Background: a data plug sits between close neighbours, and the user frees and draws it by this handle. In mm, x runs backward from the plug's stop face and z up from its underside.

- Joined to a glass-filled polyamide slide. Its tail is 8 wide, x 10 to 14.3, z −0.2 to 1.1, with two slots 2 x 1.3 at (12.8, ±1.8).
- Pull: 50 N at worst. Travel: 3 backward.
- Housing: rear face x 10, 14 wide; the handle may not be wider.
- Cable boot: axis z 5.6, diameter 7 at x 10 and 6.2 at x 38, flat underneath at z 2.7 as far as x 18. Cable beyond: 3.4.
- Nothing beyond x 65 when pulled.
- Grip for finger and thumb, also in gloves; the cable may be pushed aside but not pinched.
- 0 to 70 °C; 400,000 a year.

The handle has to bend aside when the cable moves, yet pull without stretching much. A hard TPU, 60 Shore D, does this and bonds to polyamide, so it is moulded straight over the slide's tail. It also fills the two slots, which key it if the bond weakens.

From the root, 9.6 mm wide, two arms pass either side of the boot, 9.6 mm apart, and rise to a grip above the cable. Each arm is 1.8 x 1.5 mm. After its rounded edges it has about 2.6 mm², so 50 N gives 10 MPa. That is tension alone: a hard pull also straightens the arms' bends, of 12 mm radius, which strains their surface by up to 0.75 / 12 = 6% more. Such a TPU stretches by over 300% before it breaks, so the arms hold.

The grip's underside is at z = 10.25, almost 3 mm above the cable. It ends at x = 54, or 57 when pulled. Its thumb pad is arched by 1.3 mm for hold and has ten lengthwise grooves. The middle six run its full length, the outer four only toward its ends, as its sides are bevelled. At 13.2 mm the tab stays narrower than the housing. The mould's parting follows the arch, which leaves no undercut.

The part in CadQuery (millimetres):

```python
"""Pull tab."""

import math
import cadquery as cq

DRAFT = 1
EDGE_R = 0.4
PLAY = 0.1
BLOCK_L = 10
FLOOR_Z = 0.9
STEM_LOW = -0.2
TAIL_X, TAIL_W, TAIL_T, KEY_X, KEY_Y, KEY_L, KEY_W = 14.3, 8, 1.3, 12.8, 1.8, 1.3, 2  # slots that key the tab
ROOT_X, ROOT_W, ROOT_LOW, FLARE_X0, FLARE_X1 = 11.3, 9.6, -0.8, 12.5, 21
TAB_W, TAB_R, ARM_W, ARM_T, ARM_R = 13.2, 2.5, 1.8, 1.5, 12
RISE_X0, RISE_X1, GRIP_Z = 19.5, 30.5, 11
LOOP_X, LOOP_W, LOOP_R, GRIP_X, TAB_END = 15.2, 7, 1.5, 41, 54
THUMB_H, THUMB_BEVEL, GROOVES, GROOVE_PITCH, GROOVE_DEPTH = 1.3, 25, 10, 1.2, 0.25


def prism(x0, x1, width, z0, z1):
    """A box that narrows by the draft from z0 to z1."""
    plane = cq.Plane(origin=((x0 + x1) / 2, 0, z0), xDir=(1, 0, 0), normal=(0, 0, z1 - z0))
    return cq.Workplane(plane).rect(x1 - x0, width).extrude(abs(z1 - z0), taper=DRAFT)


def both_sides(half):
    """An outline from its half on the +y side."""
    return [(x, -y) for x, y in half] + half[::-1]


def make_tail():
    """The slide's tail, which the tab is moulded round."""
    keys = (
        cq.Workplane("XY", origin=(0, 0, STEM_LOW))
        .pushPoints([(KEY_X, -KEY_Y), (KEY_X, KEY_Y)])
        .slot2D(KEY_W, KEY_L, 90)
        .extrude(TAIL_T)
    )
    return (
        prism(BLOCK_L, TAIL_X, TAIL_W, FLOOR_Z, STEM_LOW)
        .union(prism(BLOCK_L, TAIL_X, TAIL_W, FLOOR_Z, STEM_LOW + TAIL_T))
        .cut(keys)
    )


def tab_line(offset):
    """The ends of the two bends in the pull tab's arch (x, z), at an offset from its middle."""
    angle = math.atan2(GRIP_Z - FLOOR_Z, RISE_X1 - RISE_X0)
    setback = ARM_R * math.tan(angle / 2)
    dx, dz = setback * math.cos(angle), setback * math.sin(angle)
    nx, nz = -offset * math.sin(angle), offset * math.cos(angle)
    return [
        (RISE_X0 - setback, FLOOR_Z + offset),
        (RISE_X0 + dx + nx, FLOOR_Z + dz + nz),
        (RISE_X1 - dx + nx, GRIP_Z - dz + nz),
        (RISE_X1 + setback, GRIP_Z + offset),
    ]


top, middle = GRIP_Z + ARM_T / 2, (GRIP_X + TAB_END) / 2
under, over = tab_line(-ARM_T / 2), tab_line(ARM_T / 2)

arch = (
    cq.Workplane("XZ")
    .moveTo(ROOT_X, FLOOR_Z - ARM_T / 2)
    .lineTo(*under[0])
    .tangentArcPoint(under[1], relative=False)
    .lineTo(*under[2])
    .tangentArcPoint(under[3], relative=False)
    .lineTo(TAB_END, GRIP_Z - ARM_T / 2)
    .lineTo(TAB_END, top)
    .lineTo(*over[3])
    .tangentArcPoint(over[2], relative=False)
    .lineTo(*over[1])
    .tangentArcPoint(over[0], relative=False)
    .lineTo(ROOT_X, FLOOR_Z + ARM_T / 2)
    .close()
    .extrude(TAB_W, both=True)
)
plan = (
    cq.Workplane("XY")
    .polyline(both_sides([(ROOT_X, ROOT_W / 2), (FLARE_X0, ROOT_W / 2), (FLARE_X1, TAB_W / 2), (TAB_END, TAB_W / 2)]))
    .close()
    .extrude(2 * GRIP_Z)
    .edges("|Z and >X")
    .fillet(TAB_R)
    .edges("|Z")
    .edges(cq.selectors.BoxSelector((FLARE_X0 - PLAY, -TAB_W, 0), (FLARE_X1 + PLAY, TAB_W, 2 * GRIP_Z)))
    .fillet(ARM_R / 2)
)
loop = (
    cq.Workplane("XY")
    .polyline(both_sides([(LOOP_X, LOOP_W / 2), (FLARE_X1, TAB_W / 2 - ARM_W), (GRIP_X, TAB_W / 2 - ARM_W)]))
    .close()
    .extrude(2 * GRIP_Z)
    .edges("|Z")
    .fillet(LOOP_R)
)
tab = (
    arch.intersect(plan.cut(loop))
    .faces()
    .filter(lambda f: abs(f.normalAt().z) < 0.01 and f.Center().x > ROOT_X + PLAY)
    .edges()
    .filter(lambda e: abs(e.tangentAt(0.5).z) < 0.9)
    .fillet(EDGE_R)
)

# The root is thicker round the slide's tail
root = (
    cq.Workplane("XZ")
    .polyline([(ROOT_X, ROOT_LOW), (LOOP_X - EDGE_R, ROOT_LOW), (LOOP_X, FLOOR_Z), (ROOT_X, FLOOR_Z)])
    .close()
    .extrude(ROOT_W / 2, both=True)
)

# Thumb pad: arched, bevelled at the sides and ribbed
pad_l, pad_w = TAB_END - GRIP_X - 2 * EDGE_R, TAB_W - 2 * EDGE_R
crown_r = ((pad_l / 2) ** 2 + THUMB_H**2) / (2 * THUMB_H)
bevel_h = THUMB_H + PLAY
bevel_w = bevel_h / math.tan(math.radians(THUMB_BEVEL))
crown = (
    cq.Workplane("XZ")
    .moveTo(GRIP_X + EDGE_R, top)
    .threePointArc((middle, top + THUMB_H), (TAB_END - EDGE_R, top))
    .close()
    .extrude(TAB_W / 2, both=True)
)
pad_plan = (
    cq.Workplane("XY", origin=(middle, 0, top))
    .rect(pad_l, pad_w)
    .extrude(2 * THUMB_H)
    .edges("|Z")
    .fillet(TAB_R - EDGE_R)
)
bevels = (
    cq.Workplane("YZ", origin=(GRIP_X, 0, top))
    .polyline([(-pad_w / 2, 0), (pad_w / 2, 0), (pad_w / 2 - bevel_w, bevel_h), (bevel_w - pad_w / 2, bevel_h)])
    .close()
    .extrude(TAB_END - GRIP_X)
)
grooves = (
    cq.Workplane("YZ", origin=(middle, 0, top + THUMB_H))
    .rarray(GROOVE_PITCH, GROOVE_PITCH, GROOVES, 1)
    .polygon(4, 2 * GROOVE_DEPTH)
    .revolve(360, (0, -crown_r, 0), (1, -crown_r, 0))
)
pad = crown.intersect(pad_plan).intersect(bevels).cut(grooves)

result = tab.union(root).union(pad).cut(make_tail())
```
